A robot's hull sits on two cross members and is screwed to them. One locating piece at each member sets the hull's position and stops it sliding.

- Hull floor: 2.5 mm aluminium sheet with a 12.1 mm hole.
- Cross member, directly below: an aluminium tube with a 3 mm top wall and a 12.3 mm hole.
- Thrust along the robot: up to 3,200 N between hull and members. One piece may have to take it all, because the holes have play.
- A battery tray lies flat on the floor over one of them, so nothing may stand up inside.
- The floor must stay watertight.
- The hull is lowered onto the members from above.
- Twenty pieces a year.

Since the floor must stay watertight, the peg is welded into it, which also closes the hole. That calls for weldable aluminium: 6061 bar, turned and parted off.

It is 12 mm in diameter, with 0.1 mm of play in the floor for the weld and 0.3 mm in the member for errors in spacing. On the member's 3 mm wall the full 3,200 N gives 3,200 / (12 x 3) = 89 MPa, and the shear in the peg is 28 MPa.

The upper end is flush with the floor and has a 1.5 mm chamfer. The bead lies in that groove and can be dressed flat under the tray. The peg is 10 mm long, so it reaches 4.5 mm past the member's wall. Its last 3 mm taper to 9 mm to find the hole, and the full diameter still covers the whole wall.

CAD program (CadQuery, mm):

```python
"""Hull peg. z = 0 is flush with the top of the floor."""

import cadquery as cq

PEG_D = 12
PEG_L = 10

PEG_PROFILE = [(PEG_D / 2 - 1.5, -PEG_L), (PEG_D / 2, 3 - PEG_L), (PEG_D / 2, -1.5), (PEG_D / 2 - 1.5, 0)]  # lead-in, and chamfer for the weld

peg = (
    cq.Workplane("XZ")
    .polyline([(0, -PEG_L), *PEG_PROFILE, (0, 0)])
    .close()
    .revolve(360, (0, 0, 0), (0, 1, 0))
)

result = peg
```
